Where two foam-cored side panels of a test vehicle's upper module meet, something inside the corner has to hold them together. The panels' inner faces enclose 138 degrees. Measured on those faces from their corner line, an M4 screw comes through each panel at 19.5 mm, 118 mm up the corner from the point where the panels' outer faces meet at the seam, and the window openings begin at 58 mm. At two of the corners, one of the screws also holds a switch panel, which pulls on it with about 25 N in a hard landing. The vehicle has eight such corners, and one vehicle is built a year.

The job is to join two skins at a fixed angle, so the piece is one bent plate: 1.5 mm 5052 aluminium, laser-cut, folded once and painted, with the two faces that take the adhesive masked and left bare. 5052 takes the fold with an inside radius equal to its thickness.

Each wing is 26 mm wide and 90 mm long. That gives about 2,270 mm2 of bond to each panel, so the adhesive carries the joint along a length and not only at the screw. The wings stop well short of the windows.

The 4.5 mm hole in each wing lies near the middle of its length, with 7 mm from its centre to the free edge. The nut bears on this plate, or on the switch panel over it, and not on the side panel's thin skin. The 25 N from the switch panel is small beside what an M4 screw holds.

CAD program (CadQuery, mm):

```python
"""Corner doubler. z runs up the corner; x points outward, square to the corner, through the point where the panels' outer faces meet at the seam.

The origin lies on the plate's own inside corner line, 1.6 mm inward of the corner line of the panels' inner faces.
"""

import math
import cadquery as cq

APOTHEM, CROWN_APOTHEM = 575, 440
SEAM_Z = 660
CROWN_Z = 1025
PANEL = 11
DOUBLER_T, DOUBLER_W, DOUBLER_FROM, DOUBLER_TO = 1.5, 26, 70, 160
SCREW_Y = 198
SIDE_SCREW_AT = 113
CLEAR = {3: 3.4, 4: 4.5, 5: 5.5, 6: 6.6, 8: 8.4, 10: 10.5}
sin, cos, tan = (lambda a, f=f: f(math.radians(a)) for f in (math.sin, math.cos, math.tan))
HALF = 22.5
LEAN = math.degrees(math.atan2(APOTHEM - CROWN_APOTHEM, CROWN_Z - SEAM_Z))
EDGE_LEAN = math.degrees(math.atan(tan(LEAN) / cos(HALF)))
UPPER_HALF = math.degrees(math.asin(cos(LEAN) * sin(HALF)))
CORNER_R = APOTHEM / cos(HALF)


def turn(axis, angle):
    return cq.Location((0, 0, 0), axis, angle)


SLOPE = cq.Location(cq.Plane((APOTHEM, 0, SEAM_Z), (0, 1, 0), (cos(LEAN), 0, sin(LEAN))))
EDGE = cq.Location((CORNER_R, 0, SEAM_Z)) * turn((0, 1, 0), -EDGE_LEAN)
DOUBLER = EDGE * cq.Location((-(PANEL + DOUBLER_T) / cos(UPPER_HALF), 0, 0))
SIDES = (1, -1)

half = UPPER_HALF
t = DOUBLER_T
flat = t * tan(half)
middle = -t / cos(half)


def on_wing(s, along, out):
    """The point of wing s at a distance from the corner line and a height over the inside face."""
    return (out * cos(half) - along * sin(half), s * (along * cos(half) + out * sin(half)))


result = (
    cq.Workplane("XY", origin=(0, 0, DOUBLER_FROM))
    .moveTo(*on_wing(1, DOUBLER_W, 0))
    .lineTo(*on_wing(1, DOUBLER_W, t))
    .lineTo(*on_wing(1, flat, t))
    .threePointArc((middle + 2 * t, 0), on_wing(-1, flat, t))
    .lineTo(*on_wing(-1, DOUBLER_W, t))
    .lineTo(*on_wing(-1, DOUBLER_W, 0))
    .lineTo(*on_wing(-1, flat, 0))
    .threePointArc((middle + t, 0), on_wing(1, flat, 0))
    .close()
    .extrude(DOUBLER_TO - DOUBLER_FROM)
)

drill = cq.Workplane("XY", origin=(0, 0, 2)).circle(CLEAR[4] / 2).extrude(-(DOUBLER_T + 3)).val()
for s in SIDES:
    screw = cq.Location((-s * SCREW_Y, SIDE_SCREW_AT, -PANEL))
    place = DOUBLER.inverse * turn((0, 0, 1), s * HALF) * SLOPE * screw
    result = result.cut(cq.Workplane(obj=drill.moved(place)))
```
